- Closes the back of a welding robot's base and carries its connections. Datum: base centreline (u, right seen from behind) and underside (v, up).
- Base face: ten M5 threads at u = 0, ±65, ±130 and v = 13, 122, on a flat gasket; opening u ±120, v 24 to 112.
- Two rectangular sockets: flanges 113 and 93 long, 43 wide; M4 screws 32 apart across and 103 and 83 along; bodies 27 wide, 81 and 61 long; locking levers 57 wide.
- One round socket: 20 mm body, four M3 on a 32 mm circle.
- One M12 gas coupling, held by a nut.
- Two M5 earth screws.
- A battery pack and a 66 × 40 mm board must be reachable from outside with the power on.
- Plugs are pulled by hand. Spatter and dust outside.
- 400 a year.

Everything that reaches through the plate has to fit within the 240 × 88 mm opening, so layout is the main task. The two large sockets stand upright at u = −32 and −98. At 66 mm apart their levers clear each other by 9 mm, and the earth threads fit between them. The round socket and the gas coupling share a column at u = 13. That leaves the right side for a 73 × 82 mm window, with four M4 threads round it for a door that carries battery and board.

I use 5 mm S235. It is thick enough to tap, so the socket, door and earth screws need no nuts behind a closed plate. The outline is 276 × 125 mm with 6 mm corners, which covers the gasket and all ten screws. The laser cuts outline, windows and screw clearance holes; the gas coupling's hole is drilled, and the threads are tapped, in a jig. That hole is 13 mm, 0.5 mm clear of the coupling's M12 thread all round: a 12 mm hole would leave it no clearance, and a coat of paint or a burr would stop it.

CAD program (FreeCAD, mm):

```python
"""Connector plate."""

import math
import FreeCAD as App
import Part
from FreeCAD import Vector

CLEAR = {3: 3.4, 4: 4.5, 5: 5.5, 6: 6.6, 8: 9, 10: 11, 12: 13.5, 16: 18}


def spaced(count, first=0):
    return [first + 360 * k / count for k in range(count)]


def bolt_circle(d, angles):
    return [(d / 2 * math.cos(math.radians(a)), d / 2 * math.sin(math.radians(a))) for a in angles]


def grid(width, height, u=0, v=0):
    return [(u + i * width / 2, v + j * height / 2) for i, j in ((1, 1), (-1, 1), (-1, -1), (1, -1))]


def rounded_box(u0, u1, v0, v1, r, z0, z1):
    """A box with round upright edges."""
    box = Part.makeBox(u1 - u0, v1 - v0, z1 - z0, Vector(u0, v0, z0))
    upright = [e for e in box.Edges if e.BoundBox.ZLength > (z1 - z0) / 2]
    return box.makeFillet(r, upright)


PLATE_BOLTS = [(y, z) for y in (-130, -65, 0, 65, 130) for z in (13, 122)]


def sized(spots, d):
    return [(u, v, d) for u, v in spots]


PANEL_T = 5
POWER_SOCKET, SIGNAL_SOCKET = (-32, 68, 113), (-98, 68, 93)  # u, v, length: bulkhead housings 16B and 10B, upright, their levers at top and bottom
SOCKET_CUT_W = 35
FEEDER_SOCKET, GAS_SOCKET, EARTH_AT = (13, 68), (13, 36), [(-65, 74), (-65, 62)]
DOOR_WINDOW = (40, 113, 27, 109, 3)
DOOR_BOLTS = grid(83, 64, 76, 68)


def socket_bolts(socket):
    return grid(32, socket[2] - 10, *socket[:2])


def moved(spots, by):
    return [(u + by[0], v + by[1]) for u, v in spots]


FEEDER_SOCKET_BOLTS = bolt_circle(32, spaced(4, 45))
PANEL_EDGE = (-138, 138, 5, 130, 6)
SOCKET_CUTS = [(u - SOCKET_CUT_W / 2, u + SOCKET_CUT_W / 2, v - l / 2 + 13.5, v + l / 2 - 13.5, 3) for u, v, l in (POWER_SOCKET, SIGNAL_SOCKET)]
HOLES = [
    *sized(PLATE_BOLTS, CLEAR[5]),
    (*FEEDER_SOCKET, 20.5),
    *sized(socket_bolts(POWER_SOCKET) + socket_bolts(SIGNAL_SOCKET), 4),
    *sized(moved(FEEDER_SOCKET_BOLTS, FEEDER_SOCKET), 3),
    *sized(DOOR_BOLTS, 4),
    *sized(EARTH_AT, 5),
    (*GAS_SOCKET, 13),  # clears the coupling's M12 thread, paint included
]

sheet = rounded_box(*PANEL_EDGE, 0, PANEL_T)
windows = [rounded_box(*window, -1, PANEL_T + 1) for window in [*SOCKET_CUTS, DOOR_WINDOW]]
holes = [Part.makeCylinder(d / 2, PANEL_T + 2, Vector(u, v, -1)) for u, v, d in HOLES]

result = sheet.cut(windows + holes)
Part.show(result)
```
